This part hangs a heated glue head from the vertical carriage of a dispensing robot; 300 a year. The head must return to the same place after it has been taken off.

Heights are from the carriage's centre, widths from its centre line.
- Carriage: two flat arms, 10 wide and 64 high, reaching from 46.5 to 56.5 on either side. Each has, at width 51, M5 threads at heights 0 and ±18.5, and a 4 mm dowel at −9 that stands out 4.
- A fixed cover, 84 wide, lies 4 behind the arms' faces and must not be touched.
- Head clamp: back face 66 wide, from −180 to −115. M4 screws from the front at ±28.2, heights −155 and −125; 4 mm dowels at ±18, height −140.
- A cable clip needs an M3 thread on the right edge at +9.
- Load: 65 N, about 40 ahead of this part, moving at up to 500 mm/s.
- Room: 140 wide, from −190 to +50.

The shape follows the two joints: a head 114 x 64 mm across the carriage arms, and a neck 66 mm wide down to the clamp, 212 mm high in all. I mill it from 6061-T6 plate, 8 mm thick. Radii of 14 mm ease the step into the neck.

Six M5 screws sit in 5 mm counterbores, so their heads stay flush. The full 8 mm is tapped for the clamp's M4 screws. The back is flat, which keeps the 4 mm gap to the fixed cover.

For repeatable position, two dowels are pressed in for the clamp, and on the back a hole and a slot 4.5 mm deep slip over the carriage's dowels.

The load bends the neck with 65 N x about 42 mm = 2.7 N m. On 66 x 8 mm that is 4 MPa. The neck leans by roughly 0.1 degree under the heaviest tool, a constant error that position teaching takes in.

The model, in CadQuery:

```python
"""Tool plate, its front toward -y. The carriage's centre is at z = 530; y = 0 is the nozzle's axis, 38 ahead of the front face."""

import cadquery as cq

Z_SEAT = 457
ARM_TOP = 37
ARM_L = 64
ARM_Y = 51
ARM_SCREWS = (-18.5, 0, 18.5)
ARM_DOWEL_X = -9
Z_AT = 530
PLATE_CLIP_Z = 539
HEAD_Y, PLATE_W, PLATE_NECK, PLATE_T, PLATE_BOTTOM = 374, 114, 66, 8, 350
PLATE_FACE = Z_SEAT - ARM_TOP - PLATE_T - HEAD_Y
CLAMP_Z = (362, 403)
CLAMP_HALF = 24
CLAMP_STEP, CLAMP_HOLE_X = 15, CLAMP_HALF + 4.2
CLAMP_ROWS = [sum(CLAMP_Z) / 2 + (k - 1.5) * CLAMP_STEP for k in range(4)]  # the clamp is drilled in all four, so that it can also sit one step higher; this plate is tapped in the second and fourth
CLAMP_SCREWS = [(s * CLAMP_HOLE_X, z) for s in (-1, 1) for z in CLAMP_ROWS[1::2]]
CLAMP_DOWELS = [(s * 18, CLAMP_ROWS[2]) for s in (-1, 1)]
REAM_SHORT = 0.6  # a reamer stops this far from the drill's cone
COARSE = {3: 0.5, 4: 0.7, 5: 0.8, 6: 1, 8: 1.25, 12: 1.75}
CLEARANCE = {3: 3.4, 4: 4.5, 5: 5.5, 6: 6.6, 8: 9}
COUNTERBORE = {3: 6, 4: 8, 5: 9.5, 6: 11, 8: 14}
BOTH = (-1, 1)


def blind_drill(plane, point, d, depth, pitch=0, ream=False):
    """The cutter of a blind hole that enters at point, along the plane's -y. pitch: tapped."""
    r, core, past = d / 2, round(d - pitch - 0.2 * ream, 1) / 2, 3 * pitch + REAM_SHORT * ream
    tip = depth + past + 0.6 * core
    return (
        cq.Workplane(plane, origin=point)
        .polyline([(0, 0), (r, 0), (r, -depth), (core, -depth), (core, -depth - past), (0, -tip)])
        .close()
        .revolve(360, (0, 0), (0, 1))
    )


front = cq.Workplane("XZ", origin=(0, PLATE_FACE, 0))
back = cq.Workplane("XZ", origin=(0, PLATE_FACE + PLATE_T, 0))

neck = (
    front.moveTo(0, (PLATE_BOTTOM + Z_AT) / 2)
    .rect(PLATE_NECK, Z_AT - PLATE_BOTTOM)
    .extrude(-PLATE_T)
    .edges("|Y and <Z")
    .fillet(1.5)
)
head = front.moveTo(0, Z_AT).rect(PLATE_W, ARM_L).extrude(-PLATE_T).edges("|Y").fillet(1.5)

shoulder = Z_AT - ARM_L / 2
plate = (
    head.union(neck)
    .edges("|Y")
    .edges(
        cq.selectors.BoxSelector(
            (-PLATE_NECK / 2 - 1, PLATE_FACE - 1, shoulder - 1),
            (PLATE_NECK / 2 + 1, PLATE_FACE + PLATE_T + 1, shoulder + 1),
        )
    )
    .fillet(14)
)

# Arm screws, counterbored from the front
plate = (
    plate.copyWorkplane(front)
    .pushPoints([(s * ARM_Y, Z_AT + z) for s in BOTH for z in ARM_SCREWS])
    .cboreHole(CLEARANCE[5], COUNTERBORE[5], 5, PLATE_T)
)

# Clamp: M4 threads, and reamed holes for pressed ISO 2338 pins
plate = plate.copyWorkplane(front).pushPoints(CLAMP_SCREWS).hole(4, PLATE_T)
plate = plate.copyWorkplane(front).pushPoints(CLAMP_DOWELS).hole(4 - 0.02, PLATE_T)

# Slips over two pins: a reamed hole locates the piece, and a slot in line with it clocks it.
dowel_z = Z_AT + ARM_DOWEL_X
plate = plate.cut(blind_drill("XY", (-ARM_Y, PLATE_FACE + PLATE_T, dowel_z), 4 + 0.02, 4.5, ream=True))
plate = plate.cut(back.moveTo(ARM_Y, dowel_z).slot2D(2 + 4 + 0.02, 4 + 0.02).extrude(4.5))

# Clip screw, M3 in the side
plate = plate.cut(blind_drill("ZX", (PLATE_W / 2, PLATE_FACE + PLATE_T / 2, PLATE_CLIP_Z), 3, 6, COARSE[3]))

result = plate
```
